- The rear hatch of a hospital robot is opened by hooking the fingertips into a slot, 96 x 12 mm with round ends, cut through its 4 mm ABS skin. This part closes the slot from behind against dust and wet cloths.
- Datum: the slot's centre. The skin's outside has a radius of 800 mm there, curved about an upright axis.
- The hatch lock's nut, on the inside, reaches down to 15 mm above the datum.
- Fingertips press on it with up to 50 N, and it is seen through the slot.
- It is wiped with disinfectant daily.
- Needed: 300 a year.

A plain plate glued over the slot closes it but spoils the pull: the recess is then only 4 + 0.1 = 4.1 mm deep, with no room behind the skin's edge, so fingertips find nothing to hook into. The 12 mm slot is also tight for them.

So the part is a tray with a hollow 20 mm deep behind the skin. The hatch's designer is asked to make the slot 20 mm high instead of 12 and to move it down, its upper edge to 6 mm below the datum, which stays where it is. The hollow runs from the slot's lower edge to 12 mm above its upper edge, where the fingertips hook in. Its sides narrow inward by 10 degrees, so its floor slopes out to the slot, disinfectant runs off and a cloth reaches it. Its lower corners follow the slot's round ends, and glue fills the groove that forming leaves at the rounded edge between hollow and rim, so nothing pools behind the skin. Vacuum-formed from ABS over a wooden form, it needs no costly mould for 300 a year.

The tray's rim is 112 x 44 mm. It overlaps the hollow by 8 mm at the ends and 6 above and below for the glue. So it ends 12 - 6 + 6 = 12 mm above the datum, and stays 3 mm under the lock's nut.

It is formed from 4 mm ABS, like the hatch, and its rim takes the skin's inner radius from the form, so the glue line is an even 0.1 mm. A flat rim would gap by 112²/(8 x 796) = 2 mm.

The sheet stretches to about 1.7 times its area, so it thins to about 4 / 1.7 = 2.4 mm on average; the model shows it at its full 4 mm. The hollow's back, which the form meets first, thins least. It is 32 - 2 x 20 x tan 10° = 25 mm high. Even at 2 mm thick and merely resting on its edges, it bends by only 0.185 x 50 x 25² / (2200 x 2³) = 0.3 mm under 50 N of finger pressure.

It is painted in the hatch's grey, because its hollow is seen through the slot.

The model, in CadQuery:

```python
"""Pull back. Closes the hatch's finger recess from behind.

The origin lies on the floor under the robot's middle, with x forward and z up.
The datum, on the skin's outside, is at (-432, 0, 800); the slot's centre lies 16 below it.
"""

import math
import cadquery as cq

WALL, BOND = 4, 0.1  # covers, and the glue line between them
GREY_PLAN = (-432, 800)  # the skin's apex in x, and the radius of its crown
PULL_Z, PULL = 784, (96, 20)  # the slot under the hatch's lock, as asked of the hatch
HOOK, DEEP, SLOPE, ROUND = 12, 20, 10, 4  # the hollow: its rise above the slot, depth behind the skin, degrees of its sides, radius round its back


def along(plan, s, inset=0.0):
    """The point s along the skin's crown from the middle toward +y."""
    apex, crown = plan
    angle = s / crown
    return apex + crown - (crown - inset) * math.cos(angle), (crown - inset) * math.sin(angle)


GLUED = WALL + BOND


def strip(plan, inset, thick, s0, s1, z0, z1):
    """A curved wall that follows a plan from s0 to s1, with square ends."""
    middle = (s0 + s1) / 2
    return (
        cq.Workplane("XY", origin=(0, 0, z0))
        .moveTo(*along(plan, s0, inset))
        .threePointArc(along(plan, middle, inset), along(plan, s1, inset))
        .lineTo(*along(plan, s1, inset + thick))
        .threePointArc(along(plan, middle, inset + thick), along(plan, s0, inset + thick))
        .close()
        .extrude(z1 - z0)
    )


half, foot, top = PULL[0] / 2 + 8, PULL_Z - PULL[1] / 2, PULL_Z + PULL[1] / 2 + HOOK  # half the rim's width; foot and top of the hollow


def hollow(wall):
    """The room for the fingertips; with a wall, its outside. It narrows inward, so its floor slopes out to the slot."""
    sections = []
    for deep in (0, DEEP + wall):
        grow = wall - deep * math.tan(math.radians(SLOPE))
        section = (
            cq.Sketch()
            .rect(PULL[0] + 2 * grow, top - foot + 2 * grow)
            .vertices()
            .fillet(PULL[1] / 2 + grow)
            .reset()
        )
        sections.append(section.moved(cq.Location(cq.Vector(0, 0, deep))))
    return (
        cq.Workplane("YZ", origin=(GREY_PLAN[0] + WALL, 0, (foot + top) / 2))
        .placeSketch(*sections)
        .loft(ruled=True)
        .faces(">X")
        .edges()
        .fillet(ROUND + wall)
    )


result = (
    strip(GREY_PLAN, 0, GLUED + WALL, -half, half, foot - 6, top + 6)  # the rim
    .union(hollow(WALL))
    .cut(strip(GREY_PLAN, -5, 5 + GLUED, -half - 5, half + 5, foot - 10, top + 10))  # room for skin and glue
    .cut(hollow(0))
)
```
